- 20,000 a year, for a motor's hybrid connector on a 325 V link.
- Datum: barrel mouth and axis; depths run inward, angles from the top.
- Barrel: bore 19.7, 23 long, keyway 2.2 wide at the bottom rear. A 0.4 mm screen strip lines its upper 157 degrees, plus a flat edge of 0.6 on each side. Behind the barrel lies a pocket of 21 mm, where the strip's edges widen to ears of 2.7.
- Pins: earth 1.6 in the middle; four power 1.6 at radius 6.45, at 105.5, 155, 205 and 254.5 degrees; four auxiliary 1.0 at radius 7.3, at ±43 and ±65. Pin bodies, 0.7 larger, stop at depth 11. Power bodies end at 18.3.
- Data element: 5.8 mm, 5.2 above the axis. Its key, 1.2 wide and 0.5 high, begins at depth 9.5 and points right as seen into the mouth.
- Plug: its sockets reach to 8 and need 4.0 mm round power pins, 2.6 round auxiliary and 6.1 round data. It accepts power shrouds up to 5.1 before the mouth.
- A retainer closes the back at 24.5, with 3.3 mm tubes round the power wires.

One moulding in flame-rated PA6 has to hold every contact and keep the phases apart. The mating side forms in the cavity and the wire side on the core, with 0.6 to 1 degree of draft. Only the holes through the wall, the key and the last 1.5 mm at the back are straight, and none of these is over 3 mm long.

A 3 mm wall from 8 to 11 carries the pins, whose bodies stop on its back. Ahead of it the power pins stand in sockets of 4.3, narrowing to 4.0 at the floor, in a tongue that reaches 5.1 out of the mouth. Neighbouring sockets are 5.4 apart, so 1.1 mm of plastic stands between them. The other pins stand open inside a thin shroud.

Behind the wall, each power contact has a stepped chamber, which widens to 3.5 at depth 18.3 to take the retainer's tube. Two phases thus have no straight path between them.

Below the screen strip the body fills the barrel at 19.5. A 1.5 mm collar stops behind the barrel, and a 2 mm key sets the angle.

The model, in FreeCAD:

```python
"""Contact insert. Z runs from the barrel's mouth into the lid, and X points up."""

import math
import FreeCAD as App
import Part
from FreeCAD import Vector

DRAFT = 1
BARREL_OUT = 16
BARREL_BORE = 19.7
SHANK_L = 7
KEY_W = 2
KEY_L = 1.5
BARREL_L = BARREL_OUT + SHANK_L
INSERT_D = 19.5
INSERT_COLLAR_D = 20.8
INSERT_COLLAR_T = 1.5
INSERT_DRAFT = 0.6
TONGUE_OUT, TONGUE_TOP, TONGUE_EDGE, TONGUE_GAP_R, INSERT_FACE, INSERT_WALL, INSERT_ROOM_D = 5.1, 1.9, 0.3, 3.35, 8, 3, 16.5
TONGUE_MOUTH_R, TONGUE_STEP = 3.6, -0.3  # the tongue's valley is wider outside the barrel
TONGUE_FILLET = 1.3
SOCKET_D, POWER_AT = 4.3, 6.45
POWER_ANGLES = (105.5, 155, 205, 254.5)  # from the top
AUX_AT, AUX_ANGLES = 7.3, (-65, -43, 43, 65)
SIGNAL_CENTRE = 5.2
CONTACTS = {  # pin, its tip behind the mouth (earth meets first), and the end of its body
    "Earth": (1.6, 0.1, 24.3), "Power": (1.6, 2, 18.3), "Auxiliary": (1, 0.2, 24.3), "Signal": (0.6, 1.5, 17),
}
TAILED = ("Earth", "Auxiliary")  # these reach through the retainer
CONTACT_HOLE = 0.3
CONTACT_BODY = 0.7
CHAMBER_BLOCK_W, CHAMBER_PLAY, TUBE_D = 5.2, 0.2, 3.3  # the retainer's tubes nest in the power chambers: over 7 mm of creepage
DATA_D = 5.8
DATA_KEY = (0.5, 1.2)
DATA_KEY_FROM = 9.5
DATA_PLAY = 0.1
INSERT_END = BARREL_L + INSERT_COLLAR_T
SCREEN_T, SCREEN_ARC, SCREEN_LAND, SCREEN_EAR = 0.4, 157, 0.6, 2.7
SHROUD_BORE, SHROUD_FROM = 16.5, 0.6
AUX_ROOM_R, DATA_ROOM_R = 1.4, 3.15  # room for the plug's sockets


def polar(radius, angle, z=0):
    return Vector(radius * math.cos(math.radians(angle)), radius * math.sin(math.radians(angle)), z)


def slope(angle):
    return math.tan(math.radians(angle))


def arc(radius, start, end, z, centre=Vector(0, 0, 0)):
    points = [centre + polar(radius, angle, z) for angle in (start, (start + end) / 2, end)]
    return Part.Arc(*points).toShape()


def outline(*arcs):
    """A closed wire through the arcs, with straight lines across the gaps."""
    edges = []
    for this, following in zip(arcs, arcs[1:] + arcs[:1]):
        edges.append(this)
        p, q = this.Vertexes[-1].Point, following.Vertexes[0].Point
        if p.distanceToPoint(q) > 1e-6:
            edges.append(Part.LineSegment(p, q).toShape())
    return Part.Wire(edges)


def sector(inner, outer, start, end, z, inset=0.0):
    inner, outer = inner + inset, outer - inset
    at_outer = math.degrees(math.asin(inset / outer))
    at_inner = math.degrees(math.asin(inset / inner))
    return outline(arc(outer, start + at_outer, end - at_outer, z), arc(inner, end - at_inner, start + at_inner, z))


def straight_slot(length, radius, z):
    return outline(arc(radius, 90, 270, z), arc(radius, -90, 90, z, Vector(length, 0, 0)))


def curved_slot(radius, width, start, end, z):
    r = width / 2
    return outline(
        arc(radius + r, start, end, z),
        arc(r, end, end + 180, z, polar(radius, end)),
        arc(radius - r, end, start, z),
        arc(r, start + 180, start + 360, z, polar(radius, start)),
    )


def tongue_plan(radius, z, inset=0.0):
    """The tongue's section: a round with a leaning top and a valley."""
    lean = math.degrees(math.atan2(TONGUE_TOP - TONGUE_EDGE, outer - TONGUE_GAP_R))
    x = TONGUE_TOP - TONGUE_FILLET / slope((90 - lean) / 2)
    y = TONGUE_GAP_R + TONGUE_FILLET
    radius, r, gap = radius - inset, TONGUE_FILLET - inset, TONGUE_GAP_R + inset
    reach = Vector(x, y, 0).dot(polar(1, lean)) + r
    corner = lean + math.degrees(math.acos(reach / radius))
    return outline(
        arc(radius, corner, 360 - corner, z),
        arc(r, -lean, 90, z, Vector(x, -y, 0)),
        arc(gap, 270, 90, z),
        arc(r, -90, lean, z, Vector(x, y, 0)),
    )


def drafted_round(at, z, radius, length, draft):
    """A round that narrows upwards by the draft, with its seam towards -X."""
    base = Vector(at.x, at.y, z)
    cone = Part.makeCone(radius, radius - length * slope(draft), length, base)
    return cone.rotated(base, Vector(0, 0, 1), 180)


CENTRE = Vector(0, 0, 0)
DATA_CENTRE = Vector(SIGNAL_CENTRE, 0, 0)
CONTACT_PLACES = {
    "Earth": [CENTRE],
    "Power": [polar(POWER_AT, angle) for angle in POWER_ANGLES],
    "Auxiliary": [polar(AUX_AT, angle) for angle in AUX_ANGLES],
}

outer, inner = INSERT_D / 2, BARREL_BORE / 2 - SCREEN_T - 0.05
edge, ears = (SCREEN_ARC / 2 + math.degrees((leg + 0.2) / inner) for leg in (SCREEN_LAND, SCREEN_EAR))
at_face, back = outer - (BARREL_L - INSERT_FACE) * slope(INSERT_DRAFT), INSERT_FACE + INSERT_WALL

front = inner - (BARREL_L - SHROUD_FROM) * slope(INSERT_DRAFT)
body = drafted_round(CENTRE, SHROUD_FROM, front, BARREL_L - SHROUD_FROM, -INSERT_DRAFT)
rim = Part.makeCylinder(inner, INSERT_COLLAR_T, Vector(0, 0, BARREL_L))
body = body.fuse(rim.rotated(CENTRE, Vector(0, 0, 1), 180))
for radius, places in ((SHROUD_BORE / 2, [CENTRE]), (AUX_ROOM_R, CONTACT_PLACES["Auxiliary"]), (DATA_ROOM_R, [DATA_CENTRE])):
    for at in places:  # it stands as a shroud round the open pins
        body = body.cut(drafted_round(at, SHROUD_FROM, radius, INSERT_FACE - SHROUD_FROM, INSERT_DRAFT))
body = body.removeSplitter()

# beside the screen it fills the barrel
fill = Part.makeCone(at_face, outer, BARREL_L - INSERT_FACE, Vector(0, 0, INSERT_FACE))
fill = fill.common(Part.makeLoft([
    sector(outer / 2, 2 * outer, edge, 360 - edge, BARREL_L),
    sector(outer / 2, 2 * outer, edge, 360 - edge, 0, BARREL_L * slope(DRAFT)),
], True, True))
body = body.fuse(fill).removeSplitter()

collar = Part.Face(sector(inner - 1, INSERT_COLLAR_D / 2, ears, 360 - ears, BARREL_L))
body = body.fuse(collar.extrude(Vector(0, 0, INSERT_COLLAR_T))).removeSplitter()

# key
key = Part.makeBox(1, KEY_W, KEY_L, Vector(-INSERT_COLLAR_D / 2, -KEY_W / 2, BARREL_L - KEY_L))
body = body.fuse(key).removeSplitter()

tongue_l = INSERT_FACE + TONGUE_OUT
tongue = Part.makeLoft([
    tongue_plan(at_face, INSERT_FACE),
    tongue_plan(at_face, -TONGUE_OUT, tongue_l * slope(INSERT_DRAFT)),
], True, True)
body = body.fuse(tongue).removeSplitter()

mouth = Part.makeLoft([
    straight_slot(outer, TONGUE_MOUTH_R, TONGUE_STEP),
    straight_slot(outer, TONGUE_MOUTH_R + (TONGUE_STEP + TONGUE_OUT) * slope(INSERT_DRAFT), -TONGUE_OUT),
], True, True)
body = body.cut(mouth)

for at in CONTACT_PLACES["Power"]:
    body = body.cut(drafted_round(at, -TONGUE_OUT, SOCKET_D / 2, tongue_l, INSERT_DRAFT))

body = body.cut(drafted_round(CENTRE, back, INSERT_ROOM_D / 2, INSERT_END, -DRAFT))

block_w = CHAMBER_BLOCK_W + 2 * (INSERT_END - back) * slope(INSERT_DRAFT)
block = Part.makeLoft([
    curved_slot(POWER_AT, CHAMBER_BLOCK_W, POWER_ANGLES[0], POWER_ANGLES[-1], INSERT_END),
    curved_slot(POWER_AT, block_w, POWER_ANGLES[0], POWER_ANGLES[-1], back),
], True, True)
body = body.fuse(block).removeSplitter()

pin, _, body_end = CONTACTS["Power"]
for z, size in ((back, pin + CONTACT_BODY), (body_end, TUBE_D)):  # a stepped chamber for each power contact
    for at in CONTACT_PLACES["Power"]:
        body = body.cut(drafted_round(at, z, (size + CHAMBER_PLAY) / 2, INSERT_END - z, -INSERT_DRAFT))

for kind in ("Power", *TAILED):
    for at in CONTACT_PLACES[kind]:
        hole_r = (CONTACTS[kind][0] + CONTACT_HOLE) / 2
        body = body.cut(Part.makeCylinder(hole_r, INSERT_WALL, Vector(at.x, at.y, INSERT_FACE)))

# the data screen's hole with its keyway
data_r = (DATA_D + DATA_PLAY) / 2
body = body.cut(Part.makeCylinder(data_r, INSERT_WALL, Vector(SIGNAL_CENTRE, 0, INSERT_FACE)))
keyway_w = DATA_KEY[1] + DATA_PLAY
keyway = Part.makeBox(keyway_w, data_r + DATA_KEY[0], back - DATA_KEY_FROM,
                      Vector(SIGNAL_CENTRE - keyway_w / 2, 0, DATA_KEY_FROM))
body = body.cut(keyway)

result = body.removeSplitter()
Part.show(result)
```
